In a drone's rotor motor, two 6001 ball bearings stand on a 12 mm shaft with 13 mm between their facing sides. This piece keeps their inner rings apart while the shaft is pressed through both, with up to 2 kN, so that the push doesn't pass through the balls. The inner rings are 17.1 mm across; the fixed housing shoulder around the gap has a 24.5 mm bore and mustn't be touched. Afterwards it turns with the shaft at 3,250 rpm in hover. It is shut in between sealed bearings, and 1,200 are used each year.

Length is what matters: 13 mm, equal to the gap, with both faces square. A plain ring turned, drilled and parted from aluminium 6061-T6 bar gives that cheaply, and the closed position needs no coating.

The bore is 12.2 mm, so the ring slips over the shaft and takes its place from the end faces alone. The outside is 16 mm. That stays within the 17.1 mm inner rings, so the ring can't rub on the bearings' seals, and leaves 4.25 mm to the housing shoulder.

The edges are broken by 0.3 mm to keep burrs off the bearing faces. Between them, each end bears on a ring from 12.8 to 15.4 mm across, 58 mm² in area. The 2 kN press force makes 35 MPa there, far below the alloy's yield. The ring is the same from both ends, so it can't be fitted the wrong way round.

CAD program (build123d, mm):

```python
"""Bearing spacer."""

from build123d import *

BEARING_BORE = 12
BEARING_W = 8
BEARING_Z = (4, 25)
BELL_HUB_D = 16.5


def spun(profile, axis=Axis.Z):
    """A body of revolution from its outline, (radius, place along the axis)."""
    with BuildPart() as body:
        with BuildSketch(Plane.XZ if axis == Axis.Z else Plane.XY):
            with BuildLine():
                Polyline([(r, a) if axis == Axis.Z else (a, r) for r, a in profile], close=True)
            make_face()
        revolve(axis=axis)
    return body.part


def bush(outer, bore, start, end, lead=0.3):
    """The outline of a ring with its edges broken."""
    r, b = outer / 2, bore / 2
    return [(b, start + lead), (b + lead, start), (r - lead, start), (r, start + lead), (r, end - lead), (r - lead, end), (b + lead, end), (b, end - lead)]


BEARING_SPACER = bush(BELL_HUB_D - 0.5, BEARING_BORE + 0.2, 0, BEARING_Z[1] - BEARING_Z[0] - BEARING_W)

with BuildPart() as spacer:
    add(spun(BEARING_SPACER))

result = spacer.part
```
